Twenty cuffs a year are needed to couple a wearer's upper arm, up to 90 mm thick, to a force sensor on an exoskeleton. The arm enters from the side away from the sensor, and a 20 mm wide, 1.4 mm thick strap closes the cuff at each of two places. The sensor's face is 61 mm from the arm's line, with a 12 mm pilot and four M3 threads, 6 mm deep, on a 30 mm circle. The arm plate behind it stands 63 mm from that line and must not be touched, or the reading is false. A moving linkage passes about 80 mm below the sensor's centre. When the elbow is fully bent, the forearm's cuff comes up to about 56 mm below that centre at 60 mm in front of the arm's line, and higher farther out. The arm can push with up to 115 N fore and aft. A 4 mm foam pad lies inside. It is worn over clothing in dry conditions.

Two open rings on one spine hold the arm against tilting and let it in from the side. Each ring covers 236° at 60 mm outer radius. Its opening is about 101 mm, and a 90 mm arm passes.

It is a PLA print, built standing so that the beads run round the rings, along the bending stress. The rings are 30 mm wide and 5 mm thick at the spine, and thin toward their tips. With the strap slack, half of 115 N at 54 mm from the root gives 57 x 54 / (30 x 5² / 6) = 25 MPa.

The spine is 40 x 97 mm and 7 mm thick. Countersunk M3x12 screws leave 5 mm in the sensor's threads, and the heads lie flush with its inner face. Its outer face is the sensor's plane, 2 mm clear of the arm plate. The lower ring ends 54 mm below the sensor's centre, about 2 mm clear of the forearm's cuff at full bend, so it can't grow downward. Slots of 20.6 x 4 mm near the tips take the straps.

The part in CadQuery (millimetres):

```python
"""Upper cuff. The arm's line is the z axis, with the elbow's end down; the sensor's centre is at z = -96."""

import math
import cadquery as cq

CLEAR = {3: 3.4}
SUNK_HEAD = {3: (6.72, 1.86, 2)}  # ISO 10642
LEAD_IN = 0.4
PRINT_PLAY = 0.3
UPPER_SENSOR = dict(tool=30)
UPPER_SENSOR_Z = -96
SENSOR_PILOT = 12
UPPER_CUFF = dict(rings=[(-68, 60), (-135, 60)], face=61, spine=7, wide=40, root=5)  # each ring's place and outer radius
RING_W = 30
RING_T = 3
RING_HALF = 118
CUFF_STRAP = (20, 1.4)


def polar(r, angle):
    return r * math.cos(math.radians(angle)), r * math.sin(math.radians(angle))


def arc_band(inner, outer, start, end):
    middle = (start + end) / 2
    return (
        cq.Workplane("XY")
        .moveTo(*polar(outer, start))
        .threePointArc(polar(outer, middle), polar(outer, end))
        .lineTo(*polar(inner, end))
        .threePointArc(polar(inner, middle), polar(inner, start))
        .close()
    )


def ring_centre(cuff, r):
    """Each ring stands 1 mm inside the face that meets the sensor."""
    return 0, cuff["face"] - 1 - r


def cuff_span(cuff):
    return min(z for z, r in cuff["rings"]) - RING_W / 2, max(z for z, r in cuff["rings"]) + RING_W / 2


STRAP_BAR, STRAP_SLOT = 7, 4  # along the ring from its tip


def cuff_ring(r, root):
    """About its middle; it thins from the root, which lies toward y, to a little under RING_T at the strap's bars."""
    shift = 0.8 * (root - RING_T)
    start, end = 90 - RING_HALF, 90 + RING_HALF
    across, along = polar(shift, start)
    tip = math.sqrt((r - root + shift) ** 2 - across**2) - along  # the inner arc's distance from the middle at the tips
    band = (
        cq.Workplane("XY")
        .moveTo(*polar(r, start))
        .threePointArc((0, r), polar(r, end))
        .lineTo(*polar(tip, end))
        .threePointArc((0, r - root), polar(tip, start))
        .close()
        .extrude(RING_W / 2, both=True)
        .edges("|Z")
        .fillet(1.1)
        .faces("|Z")
        .edges()
        .chamfer(0.8)
    )
    # slots for the strap
    per_mm = math.degrees(1 / r)
    for way in (-1, 1):
        angles = sorted(90 + way * (RING_HALF - s * per_mm) for s in (STRAP_BAR, STRAP_BAR + STRAP_SLOT))
        slot = arc_band(r - RING_T - 1, r + 1, *angles).extrude(CUFF_STRAP[0] / 2 + PRINT_PLAY, both=True)
        band = band.cut(slot)
    return band


def cuff_body(cuff, sensor, sensor_z):
    """Two open rings on a spine; y points to the sensor."""
    low, high = cuff_span(cuff)
    inside = cuff["face"] - cuff["spine"]
    shell = (
        cq.Workplane("XY")
        .box(cuff["wide"], cuff["spine"], high - low)
        .translate((0, cuff["face"] - cuff["spine"] / 2, (low + high) / 2))
        .faces("<Y")
        .edges()
        .chamfer(0.8)
    )
    for z, r in cuff["rings"]:
        shell = shell.union(cuff_ring(r, cuff["root"]).translate((*ring_centre(cuff, r), z)))
    shell = (
        shell.copyWorkplane(cq.Workplane("XZ", origin=(0, inside, sensor_z)))
        .polarArray(sensor["tool"] / 2, 45, 360, 4)
        .cskHole(CLEAR[3], SUNK_HEAD[3][0], 90)
    )
    return (
        shell.copyWorkplane(cq.Workplane("ZX", origin=(0, cuff["face"], sensor_z)))
        .pushPoints([(0, 0)])
        .hole(SENSOR_PILOT + 0.2, 2)
        .faces(">Y")
        .edges(cq.selectors.RadiusNthSelector(-1))
        .chamfer(LEAD_IN)
    )


result = cuff_body(UPPER_CUFF, UPPER_SENSOR, UPPER_SENSOR_Z)
```
